Needed: 4,000 guides a year for the brush drawer of a scrubbing robot. Two of them hang in line under a 2 mm steel plate, and the drawer slides through them sideways on a T-shaped rail.

Take the rail's middle as y 0, forward positive, and the plate's underside as z 0. The rail's head is 16 mm wide, from z −8.2 to −5.7; its neck is 6 mm wide. Over the last 8 mm at its left end the rail narrows, seen from above, to a tip 3 mm wide, neck included. The drawer's top lies at z −14. A water pipe's back is at y 12. The plate has clearance holes for 2.9 × 9.5 tapping screws from above, 100 mm apart, at y −15.

The drawer weighs about 20 N. Pulled 300 mm out, it levers on the end of one guide with about 65 N. The user pushes it back in blind, from the right. Water, grit and detergent everywhere.

A constant section that has to slide wet suits an extruded acetal profile, sawn to 130 mm. It needs no grease.

The slot is 16.6 × 3.1 mm, which leaves the rail 0.3 mm on each side and 0.6 mm above. The rail rests on two lips 3 mm thick that reach 5 mm inward, and they take the 65 N when the drawer is far out. Under them 2.8 mm remain to the drawer's top.

Above the slot there are only 5.1 mm of material, too little for screws that enter 7.5 mm. The section therefore extends to y −20, and the 2.3 mm pilot holes stand beside the slot. In front it ends at y 11.5, just short of the pipe.

The right end gets a 45 degree funnel, 2.4 mm wider all round than the slot, so that the rail's head finds its way in. The gap for the neck stays 6.6 mm wide right to the end; the rail's 3 mm tip enters it if it comes within 1.8 mm of the middle.

The part in build123d (millimetres):

```python
"""Runner. The drawer's T-rail slides in it; the funnel at its right end takes the rail's point.
z counts from the ground here: the plate's underside, z 0 in the brief, is at 98."""

from build123d import *

SIDES = (1, -1)  # right, left
CUT = Mode.SUBTRACT
RAIL_NECK = 6
RAIL_HEAD = 16
RAIL_UNDER = 89.8
RAIL_TOP = 92.3
CARRIER_LOW = 98
RUNNER_L = 130
RUNNER_PITCH = 100
RUNNER_PILOT = 2.3
RUNNER_Y, RUNNER_LOW, RUNNER_SCREW_Y, RUNNER_PLAY, FUNNEL = (-20, 11.5), 86.8, -15, 0.3, 2.4  # y counts from the rail
RUNNER_SLOT = (RAIL_HEAD + 2 * RUNNER_PLAY, RAIL_TOP - RAIL_UNDER + 2 * RUNNER_PLAY)


def rounded(w, h, r, plane=Plane.XY, at=(0, 0)):
    with BuildSketch(plane) as sketch:
        with Locations(at):
            SlotOverall(w, h) if 2 * r >= h else RectangleRounded(w, h, r)
    return sketch.sketch


def mirrored(points):
    return [(s * x, y) for s in SIDES for x, y in points]


def upright_holes(points, d, low, top):
    with BuildSketch(Plane.XY.offset(low)) as sketch:
        with Locations(*points):
            Circle(d / 2)
    extrude(sketch.sketch, top - low, mode=CUT)


def runner_section():
    rear, front = RUNNER_Y
    with BuildSketch() as sketch:
        with Locations(((rear + front) / 2, (RUNNER_LOW + CARRIER_LOW) / 2)):
            RectangleRounded(front - rear, CARRIER_LOW - RUNNER_LOW, 0.5)
        with Locations((0, RAIL_UNDER)):
            Rectangle(*RUNNER_SLOT, align=(Align.CENTER, Align.MIN), mode=CUT)
            Rectangle(RAIL_NECK + 2 * RUNNER_PLAY, 10, align=(Align.CENTER, Align.MAX), mode=CUT)
    return sketch.sketch


wide, high = RUNNER_SLOT
with BuildPart() as part:
    extrude(Plane.YZ * runner_section(), RUNNER_L / 2, both=True)
    extrude(rounded(wide + 2 * FUNNEL, high + 2 * FUNNEL, 99, Plane.YZ.offset(RUNNER_L / 2), (0, RAIL_UNDER + high / 2)), -FUNNEL - 0.5, taper=45, mode=CUT)
    upright_holes(mirrored([(RUNNER_PITCH / 2, RUNNER_SCREW_Y)]), RUNNER_PILOT, RUNNER_LOW, CARRIER_LOW)

result = part.part
```
